A tool on our cleaning robot is lifted by an electric actuator, but has to float on a spring while it works. The piece you're designing joins actuator, spring and tool. It runs in an upright aluminium fork: two 4 mm walls, 22 mm apart inside and 30 mm outside. Above the fork's base, each wall has a round-ended slot 14 mm wide, from 26 to 69.8 mm.

The actuator's eye is 18 mm across and 21.4 mm wide, on an 8 mm pin that lies at 63 mm when the tool hangs. From there it must travel 24 mm down. A coil spring, 19 mm outside and 15.4 mm inside, stands on the fork's floor and reaches up to 50 mm at that point. It pushes with 30 to 100 N. A stalled actuator pulls up with 750 N. Splash water and detergent get in. 400 a year. The fork is one piece, so yours has to go in from the side.

Fork, eye and spring leave an odd little shape: two ears, a bridge and a spigot. Milling it would take several set-ups, and 400 a year don't pay for a mould, so it is printed from PA12 powder. The nylon also slides on aluminium without grease.

In side view its ears are 13.6 mm wide and 19.8 mm high with round ends, so it passes sideways through both slots with 0.4 mm of play. In a 43.8 mm slot that leaves exactly the 24 mm of travel.

The ears are 4.1 mm thick and stand in the fork's walls, with the eye between them. At 750 N the pin presses on them with 375 / (8 × 4.1) = 11 MPa, and their round tops pass this straight into the slots' ends.

The spring bears under a 3.5 mm bridge that clears the eye by 0.5 mm. A 13.4 mm spigot below it, tapered at its tip, keeps the spring centred.

CAD program (build123d, mm):

```python
"""Slider. Its ears hold the actuator's pin, at the origin; the spring bears under its bridge."""

from build123d import *

CLEVIS_WIDE = 30
CLEVIS_T = 4
CLEVIS_PIN_D = 8
SLIDER_WIDE = 13.6
SLIDER_FOOT = 13


def facing(point, way, x_dir=None):
    """The place whose z points that way."""
    return Plane(origin=Vector(point), z_dir=Vector(way), x_dir=x_dir).location


def outline(points, radius=0.0):
    """A polygon with rounded corners; a third number gives a corner a radius of its own."""
    with BuildSketch() as sketch:
        corners = [p[:2] for p in points]
        clockwise = sum(a[0] * b[1] - a[1] * b[0] for a, b in zip(corners, corners[1:] + corners[:1])) < 0
        Polygon(*(corners[::-1] if clockwise else corners), align=None)
        for x, y, r in ((*p, radius)[:3] for p in points):
            if r:
                fillet(sketch.vertices().sort_by_distance((x, y, 0))[0], r)
    return sketch.sketch


def drill(diameter, depth, places):
    """Holes in the part at hand, each down from its place."""
    with Locations(*places):
        Cylinder(diameter / 2, depth, align=(Align.CENTER, Align.CENTER, Align.MAX), mode=Mode.SUBTRACT)


def block(length, width, start, end, at=(0, 0), radius=0.0, mode=Mode.ADD):
    with BuildSketch(Plane.XY.offset(start)) as base:
        with Locations(at):
            RectangleRounded(length, width, radius) if radius else Rectangle(length, width)
    extrude(base.sketch.moved(Location()), amount=end - start, mode=mode)


def turned(*profile):
    """Revolves (diameter, z) corners about z, into the part at hand."""
    revolve(Plane.XZ * outline([(d / 2, z) for d, z in profile]), Axis.Z)


def upright_slot(wide, foot, top):
    with BuildSketch(Plane.XZ) as slot:
        with Locations((0, (foot + top) / 2)):
            SlotOverall(top - foot, wide, rotation=90)
    return slot.sketch


between_ears, bridge = CLEVIS_WIDE - 2 * CLEVIS_T - 0.2, -9.5
with BuildPart() as slider:
    extrude(upright_slot(SLIDER_WIDE, -SLIDER_FOOT, SLIDER_WIDE / 2), amount=CLEVIS_WIDE / 2, both=True)
    block(SLIDER_WIDE, between_ears - 1, -SLIDER_FOOT, bridge)
    block(SLIDER_WIDE, between_ears, bridge, SLIDER_WIDE, mode=Mode.SUBTRACT)
    turned((0, -SLIDER_FOOT - 4), (SLIDER_WIDE - 3, -SLIDER_FOOT - 4), (SLIDER_WIDE - 0.2, -SLIDER_FOOT - 2), (SLIDER_WIDE - 0.2, -SLIDER_FOOT), (0, -SLIDER_FOOT))
    drill(CLEVIS_PIN_D + 0.3, CLEVIS_WIDE, [facing((0, CLEVIS_WIDE / 2, 0), (0, 1, 0))])

result = slider.part
```
